One half of a split nut that moves a slide's carriage. An identical half, turned 180 degrees about the vertical, fills the other side; each takes 445 N one way. From the screw's axis and the carriage's middle:

- Stainless screw with a PTFE coat in its thread, 15.875 outside, 12.2 root, right hand, four starts, lead 12.7, 15 degree flanks, groove 1.03 wide at the root
- Reached through a slot 9 wide, heights 7.3 to 8.6
- Carriage pocket: x ±7.05, y −34.0 to 34.3, floor at 10.95, open between x ±4.25 along its whole length for the threaded parts, cover at 21.2
- At height 15.4, a 5.9 mm cotter crosses at y −1.45; its 7 degree flat drives one of the halves along y
- At height 15.4, a 4 mm dog point from each end reaches y ±31.3 and holds the half down
- 15 to 40 °C, no grease; the cotter doesn't yield to growth
- 4,000 a year

The 9 mm slot limits the width, so flank area has to come from length. The half nearly fills the pocket at 67.2 mm and has 21 teeth on a 4.1 mm thick tongue, 0.3 clear of the slot. That gives about 135 mm² of flank: 445 / 135 = 3.3 MPa.

Since the cotter is rigid, the nut must grow about as the screw does. PBT-GF30 does so along its fibres, and a gate at one end lays them lengthwise. The glass may wear the screw's coat and then the screw, which a test must show.

The thread is moulded in, with 0.1 mm play on each flank and bevelled tips that lead into the screw. A head 6.9 mm wide and 8 high lies just over the pocket floor. Its notch has one wall slanted 7 degrees for the cotter; used the other way round, the half bears on its flat end instead. Rounded notches at both ends take the dog points. Four cores leave 2.1 mm walls in the head, 1.3 at the corners of the end notches, which limits sink there. The head's ends stay 4.4 mm thick and the tongue behind the teeth about 4, so the first mouldings must be checked for voids and for the thread's pitch.

CAD program (CadQuery, mm):

```python
"""Nut portion. The +x half of the split nut, about the screw's axis. In the carriage it sits TAKE_UP further toward +y than it is drawn here, with its butt on the pocket's end. The carriage bears on its butt, or the wedge (the cotter) on its notch's slanted wall."""

from math import cos, radians, sin, tan
import cadquery as cq

SCREW_D, ROOT_D, PITCH, STARTS = 15.875, 12.2, 3.175, 4
LEAD = PITCH * STARTS
FLANK, GROOVE_FLOOR, CREST_EDGE = 15, 1.03, 0.1  # half angle of the thread, width of its root, and bevel on its crests and the nut's
CAR_L = 83
DOG_D = 4
NUT_BUTT, NUT_L, NUT_IN, NUT_OUT, NUT_R = -34.1, 67.2, 0.1, 7, 2.3
NUT_UNDER, NUT_TOP, NUT_WALL, NUT_CORES, NUT_FILLET = 11, 19, 2.1, 2, 0.6
TONGUE_OUT, TONGUE_FOOT, TEETH = 4.2, 5.3, 21  # 135 mm2 of flank each way
FLANK_PLAY, CREST_PLAY, TAKE_UP = 0.1, 0.15, 0.08  # the wedge shifts each portion by TAKE_UP onto its flank
NUT_FIT = 0.05
KEEPER_Z, KEEPER_NOTCH_L = 15.4, 3.4  # a dog point at each end and the wedge in the middle hold the teeth down
WEDGE_D = 5.9
WEDGE_HOLE = 6
WEDGE_Y = -1.5
WEDGE_FLAT = 1.8
WEDGE_ANGLE = 7
WEDGE_NOTCH_FROM = -4.9
DRAFT = 0.6  # on the moulded pieces


def slope(angle):
    return tan(radians(angle))


def groove_half(radius):
    """Half the width of the screw's groove."""
    return GROOVE_FLOOR / 2 + (radius - ROOT_D / 2) * slope(FLANK)


def helical(turns, flank):
    """A right-hand ridge or groove about z; flank lists radius and half width, from the inside out."""
    path = cq.Wire.makeHelix(LEAD, LEAD * turns, flank[0][0])
    profile = [(r, -half) for r, half in flank] + flank[::-1]
    return cq.Workplane("XZ").polyline(profile).close().sweep(cq.Workplane(obj=path), isFrenet=True)


def nut_tooth(arc=110):
    """One tooth over the top of the y axis, wider than the tongue; its bevelled tip leads it into the thread."""
    tip, root = ROOT_D / 2 + CREST_PLAY, SCREW_D / 2 + 1
    half = groove_half(tip + CREST_EDGE) - FLANK_PLAY
    start = cq.Plane(origin=(0, -LEAD * arc / 720, 0), xDir=(-sin(radians(arc / 2)), 0, cos(radians(arc / 2))), normal=(0, 1, 0))
    ridge = helical(arc / 360, [(tip, half - CREST_EDGE), (tip + CREST_EDGE, half), (root, groove_half(root) - FLANK_PLAY)])
    return cq.Workplane(obj=ridge.val().moved(cq.Location(start)))


end, floor = NUT_BUTT + NUT_L, KEEPER_Z - WEDGE_HOLE / 2
wall = WEDGE_FLAT - WEDGE_Y - (WEDGE_HOLE - WEDGE_D) / 2 - TAKE_UP

tongue = (
    cq.Workplane("XY", origin=(NUT_IN, NUT_BUTT, NUT_UNDER))
    .rect(TONGUE_OUT - NUT_IN, NUT_L, centered=False)
    .extrude(TONGUE_FOOT - NUT_UNDER, taper=DRAFT)
)
nut = tongue.cut(cq.Workplane("XZ").circle(SCREW_D / 2 + CREST_PLAY).extrude(CAR_L / 2, both=True))
tooth = nut_tooth()
for i in range(TEETH):
    nut = nut.union(tooth.translate((0, (i - TEETH / 2) * PITCH, 0)))
nut = nut.intersect(tongue)

head = cq.Sketch().rect(NUT_OUT - NUT_IN, NUT_L).vertices(">X").fillet(NUT_R)
nut = nut.union(
    cq.Workplane("XY", origin=((NUT_IN + NUT_OUT) / 2, NUT_BUTT + NUT_L / 2, NUT_UNDER))
    .placeSketch(head)
    .extrude(NUT_TOP - NUT_UNDER, taper=DRAFT)
)

# cores on both sides of the notch
for start, stop in ((NUT_BUTT + NUT_R, WEDGE_NOTCH_FROM), (wall, end - NUT_R)):
    stride = (stop - start - NUT_WALL) / NUT_CORES
    cores = (
        cq.Sketch()
        .rarray(1, stride, 1, NUT_CORES)
        .rect(NUT_OUT - NUT_IN - 2 * NUT_WALL, stride - NUT_WALL)
        .reset()
        .vertices()
        .fillet(1)
    )
    nut = nut.cut(
        cq.Workplane("XY", origin=((NUT_IN + NUT_OUT) / 2, (start + stop) / 2, NUT_TOP))
        .placeSketch(cores)
        .extrude(NUT_UNDER + 1 - NUT_TOP, taper=DRAFT)
    )
nut = nut.edges().filter(lambda e: abs(e.Center().z - NUT_UNDER - 1) < 0.1).fillet(NUT_FILLET)

# notch for the wedge, and for a keeper at each end
notch = [(x, WEDGE_NOTCH_FROM) for x in (-1, NUT_OUT + 1)] + [(x, wall - x * slope(WEDGE_ANGLE)) for x in (NUT_OUT + 1, -1)]
nut = nut.cut(
    cq.Workplane("XY", origin=(0, 0, floor)).polyline(notch).close().extrude(NUT_TOP - floor, taper=-DRAFT)
)
spread = 2 * (NUT_TOP - KEEPER_Z) * slope(DRAFT)
for y in (NUT_BUTT, end):
    nut = nut.cut(
        cq.Workplane("XY", origin=(0, y, NUT_TOP))
        .rect(DOG_D + 2 * NUT_FIT + spread, 2 * KEEPER_NOTCH_L + spread)
        .extrude(KEEPER_Z - NUT_TOP, taper=DRAFT)
    )
    nut = nut.cut(
        cq.Workplane("XZ", origin=(0, y, KEEPER_Z)).circle(DOG_D / 2 + NUT_FIT).extrude(KEEPER_NOTCH_L, both=True)
    )

result = nut
```
